Each side panel of a ward cart stands with its upright edges in grooves of two corner posts. Something must hold it there without screws, stop it rattling and keep cleaning water out. Measured from the groove's mouth inward:
- The groove is 4 mm wide and 7 mm deep.
- The panel is 1.5 mm thick and lies against the groove's inboard side, its edge 0.7 mm from the bottom. That edge is 767.4 mm high and ends 3.8 mm short of base cover and deck.
- The outboard side of the groove has a rounded bead of 0.7 mm radius, centred on that side 1.5 mm in from the mouth.
- The faces of base cover and deck are 775 mm apart. The deck closes the groove above; below, the post passes through a window in the cover, with 1.2 mm of play, and the groove ends on the chassis floor, 3 mm under the cover's face.
- It is pressed in from outside by hand, after the panel is in place.
- Wiped daily with detergent and alcohol.
- Four to a cart, 8,000 a year.

The panel leaves 2.48 mm of the groove free. A 3 mm thick strip is squeezed by 0.52 mm, about a sixth, which presses the panel against the far side and seals the joint along the panel's edge. EPDM stands detergent and alcohol and keeps its spring. The section is constant, so the strip is extruded and cut; 8,000 pieces make about 6 km a year.

It is 7 mm wide. The nose is chamfered by 1 mm on both sides to a 1 mm flat, so that it finds the gap. A round notch of 0.7 mm radius sits 2.2 mm from the tail and snaps over the post's bead. The nose then stops 0.7 mm short of the groove's bottom, and the tail stands 0.7 mm proud. Cut to 773.6 mm and set midway between the faces of cover and deck, the strip has 0.7 mm of play above. Below it are 3.7 mm down to the chassis floor, and only the squeeze holds it up.

The strip doesn't seal the ends of the joint. The panel's edge stops 3.8 mm short of base cover and deck, its folded top and bottom leave 0.7 mm between the posts, and the cover's window leaves 1.2 mm open round the post, so with the strip alone water would get in there. These gaps are therefore filled from outside with neutral-curing silicone sealant, which doesn't attack metal and stands detergent and alcohol. It hardly sticks to EPDM, so it is drawn over the strip's ends onto panel and post. This is done once the deck is screwed on, but before the tray top, whose skirt hangs 39 mm below the deck and hides the upper ones. The sealant must cure before the cart is first wiped, and has to be cut before a panel can come out again. The model shows only the strip.

CAD program (CadQuery, mm):

```python
"""Panel gasket. Silicone sealant closes the joint at its ends, once the deck is on and before the tray top."""

import cadquery as cq

T16 = 1.52
BASE_H = 33
BASE_Z = 153
COVER_T = 3
POST_L = 778
PANEL_PLAY = 0.7
GROOVE_W = 4
GASKET_T, GASKET_W, BEAD_R, BEAD_IN = 3, 7, 0.7, 1.5  # squeezed a sixth between side panel and groove
COVER_Z = BASE_Z + BASE_H
FLOOR_Z = COVER_Z - COVER_T
DECK_Z = FLOOR_Z + POST_L
PANEL_H = DECK_Z - COVER_Z - 2 * PANEL_PLAY


def gasket_section():
    """A glazing wedge, with its nose toward the bottom of the groove and a waist for the groove's bead.

    Its tail is at y = 0, 0.7 mm outside the groove's mouth.
    """
    return (
        cq.Sketch()
        .push([(0, GASKET_W / 2)])
        .rect(GASKET_T, GASKET_W)
        .reset()
        .vertices(">Y")
        .chamfer(GASKET_T / 3)
        .reset()
        .push([((GROOVE_W - T16) / 2, PANEL_PLAY + BEAD_IN)])
        .circle(BEAD_R, mode="s")
        .reset()
    )


gasket = cq.Workplane("XY").placeSketch(gasket_section()).extrude(PANEL_H)

result = gasket
```
